Please design the washer between a model engine's propeller and its nut. The shaft has a 1/4-28 thread, 6.35 mm across, that ends 24 mm ahead of the face the propeller rests on. Hubs are moulded plastic, 8 to 14 mm thick. The nut is 5 mm thick and touches on a 9.8 mm circle. Owners tighten it to as much as 8 N m, which pulls about 6,300 N, and the hub must not be crushed. The washer comes off at every propeller change and lives in oily methanol and damp grass. We need 4,000 a year.

Under the nut alone, 6,300 N would sit on 42 mm2 of plastic, about 150 MPa. A washer with a 19.6 mm flat face spreads it over 268 mm2, or 23 MPa.

It is 2.5 mm thick. With a 14 mm hub and the 5 mm nut that makes 21.5 mm of the 24 available, so the nut still gets its full thread. The nut's side is a 13.5 mm flat, and from there a cone runs out to the 20 mm rim, which takes off metal where the bending is small. The 6.5 mm hole slips over the thread.

It is free-cutting steel, turned in one chucking so that hole and faces run true, then tumbled to take off the edges and zinc plated against rust.

The part in CadQuery (millimetres):

```python
"""Propeller washer."""

import cadquery as cq

PROP_WASHER = [(6.5, 0), (13.5, 0), (19.6, 1.1), (20, 1.4), (20, 2.3), (19.6, 2.5), (6.5, 2.5)]

result = (
    cq.Workplane("XZ")
    .polyline([(d / 2, z) for d, z in PROP_WASHER])
    .close()
    .revolve(360, (0, 0, 0), (0, 1, 0))
)
```
